- Cross-support between a cabinet's flat shelf and a robot's track beam; it also carries the feet of two counter brackets.
- Datum: beam's centre line x = 0, support's own centre line y = 0. Beam and feet lie 6 mm above the shelf, level with other supports.
- Beam: 112 wide, M5 threads in its underside at (±46, 0), 8 mm deep.
- Feet: 3 mm thick, 116 long in x, centred on x = ±175, within 16.5 mm of y = 0. M5 screws come down through them at x = ±133 and ±217.
- Cabinet bolts: M6, from above, through the feet at x = ±200.
- The counter above ends at x = ±240.
- Worst load: the arm tips the beam with 33 N m about its length.
- Damp, hidden; 80 a year.

The neighbours fix the holes and the 6 mm height, so this can be a flat plate: 470 × 36 × 6 in 6061-T6, cut by laser.

If one support takes all 33 N m, one bolt pulls down and the shelf pushes up. At worst the beam tips about its far edge, 256 mm from that bolt, which then holds 129 N. At the beam screw, 154 mm inward, that bends the plate with 19.9 N m. The countersink leaves at least 24.8 mm of width, so the stress is 19,900 / (24.8 × 6² / 6) = 134 MPa, below the yield of 240 MPa by a factor of 1.8.

The plate lies flat on the shelf, so the beam's two M5 screws are countersunk from below. The feet screw into four M5 threads, 6 mm long, with no nuts to hold underneath. Two Ø6.6 holes pass the cabinet bolts. A width of 36 leaves 1.5 mm beyond the feet's bends. The mill taps, countersinks and breaks the edges.

The model, in build123d:

```python
"""Narrow sleeper."""

from build123d import *

CLEAR = {2.5: 2.9, 3: 3.4, 4: 4.5, 5: 5.5, 6: 6.6}
COUNTERBORE = {2.5: 5.2, 3: 6.5, 4: 8, 5: 10, 6: 11}
SLEEPER_L = 470
NARROW_W = 36
SLEEPER_T = 6
RAIL_X = 46
BEARER_X = 175
BEARER_HOLES = 84
HOLD_DOWN = 25


def both(size):
    return -size / 2, size / 2


def facing(axis, sign):
    """Gives the function that turns points on a face into places whose z points out of it."""
    def places(level, points):
        way = [sign * (k == axis) for k in range(3)]
        return [Location(Plane((*p[:axis], level, *p[axis:]), z_dir=way)) for p in points]
    return places


right, left, back, front, up, down = (facing(axis, sign) for axis in range(3) for sign in (1, -1))
CUT = Mode.SUBTRACT


def pad(x, y, z, radius, mode=Mode.ADD):
    with BuildSketch(Plane.XY.offset(z[0])) as outline:
        with Locations((sum(x) / 2, sum(y) / 2)):
            RectangleRounded(x[1] - x[0], y[1] - y[0], radius)
    extrude(outline.sketch, z[1] - z[0], mode=mode)


def drill(places, d, depth):
    with Locations(*places):
        Cylinder(d / 2, depth, align=(Align.CENTER, Align.CENTER, Align.MAX), mode=CUT)


def countersink(places, d, mouth):
    with Locations(*places):
        Cone(d / 2, mouth / 2, (mouth - d) / 2, align=(Align.CENTER, Align.CENTER, Align.MAX), mode=CUT)


def clear(places, size, depth, sunk=0):
    drill(places, CLEAR[size], depth)
    if sunk:
        drill(places, COUNTERBORE[size], sunk)


def flush(places, size, depth):
    clear(places, size, depth)
    countersink(places, CLEAR[size], 2.24 * size)


BEAM_SCREWS = [[(x, y) for x in both(2 * RAIL_X) for y in ys] for ys in ((15, 45), (-45, 45), (-45, -15), (0,), (0,))]  # for each of the track's five supports; this part takes the last entry


def sleeper_body(width, station, beam_screws):
    """A plate on which the track stands; the feet of two bearers lie on it at y = station."""
    pad(both(SLEEPER_L), both(width), (0, SLEEPER_T), 4)
    flush(down(0, beam_screws), 5, SLEEPER_T)
    drill(up(SLEEPER_T, [(x + u, station) for x in both(2 * BEARER_X) for u in both(BEARER_HOLES)]), 5, SLEEPER_T)
    clear(up(SLEEPER_T, [(x, station) for x in both(2 * (BEARER_X + HOLD_DOWN))]), 6, SLEEPER_T)


with BuildPart() as sleeper:
    sleeper_body(NARROW_W, 0, BEAM_SCREWS[-1])

result = sleeper.part
```
